Design the upper half of the clamp that holds a spraying drone's arm at its root. The arm is a 25 mm aluminium tube with a 1 mm wall, lying level. Measured from its axis: the top plate's underside is 16 mm above; the lower clamp half ends 0.5 mm below and has M3 threads 16 mm to either side. Screws reach these from above the top plate and are drawn to 0.8 N m.

Each arm has two such clamps, 46 mm apart. At the inner one, an M4 bolt also runs vertically through the tube's axis. At full thrust the outer one feels the tube push upward with 900 N, and the arm bends most right at its edge. One design should serve both stations. It gets wet. Eight per aircraft, 200 aircraft a year.

The tube's upward push goes through this piece into the top plate, so it is a solid block from tube to plate: 40 mm wide, 10 mm along the tube, milled in 6061 and anodised. Over the bore 3.5 mm of metal remains. The tube feels this push and the squeeze of the two screws, 2.6 kN together: at most 3.5 kN on 25 × 9 mm, or 16 MPa, which is still a low bearing pressure for aluminium.

What could hurt the thin tube is a sharp edge where it bends most. Both ends of the bore therefore have 0.5 mm chamfers.

The underside stops 0.5 mm above the tube's axis. With the lower half that leaves a 1 mm slit, so the screws squeeze the tube before the halves meet. Two 3.4 mm holes pass them. At 0.8 N m each pulls roughly 1.3 kN, against the 450 N that is its share of the load.

A 4.1 mm hole down the middle takes the M4 bolt closely. At the outer station it stays empty, which is simpler than stocking two caps.

CAD program (OpenSCAD, mm):

```openscad
// Root cap.

$fn = 96;

M3_CLEAR = 3.4;
LEAD_IN = 0.5;
TUBE_D = 25;
ROOT_T = 10;
ARM_BOLT_HOLE = 4.1;
CLAMP_W = 40;
CLAMP_H = 16;
CLAMP_SLIT = 1;
CLAMP_BOLT_Y = 16;
CLAMP_CORNER = 1;

eps = 0.01;

// Half a split clamp.
module clamp_section(height) {
    difference() {
        offset(r = CLAMP_CORNER)
            offset(delta = -CLAMP_CORNER)
                translate([-CLAMP_W / 2, CLAMP_SLIT / 2])
                    square([CLAMP_W, height - CLAMP_SLIT / 2]);
        circle(d = TUBE_D);
    }
}

module lead_in() {
    translate([ROOT_T / 2 - 2 * LEAD_IN, 0, 0])
        rotate([90, 0, 90])
            cylinder(h = 2 * LEAD_IN + eps,
                     r1 = TUBE_D / 2 - LEAD_IN,
                     r2 = TUBE_D / 2 + LEAD_IN + eps);
}

hole = M3_CLEAR;

difference() {
    rotate([90, 0, 90])
        linear_extrude(ROOT_T, center = true)
            clamp_section(CLAMP_H);

    for (side = [0, 1])
        mirror([side, 0, 0])
            lead_in();

    for (y = [-CLAMP_BOLT_Y, CLAMP_BOLT_Y])
        translate([0, y, 0])
            cylinder(h = CLAMP_H + 1, d = hole);

    cylinder(h = CLAMP_H + 1, d = ARM_BOLT_HOLE);
}
```
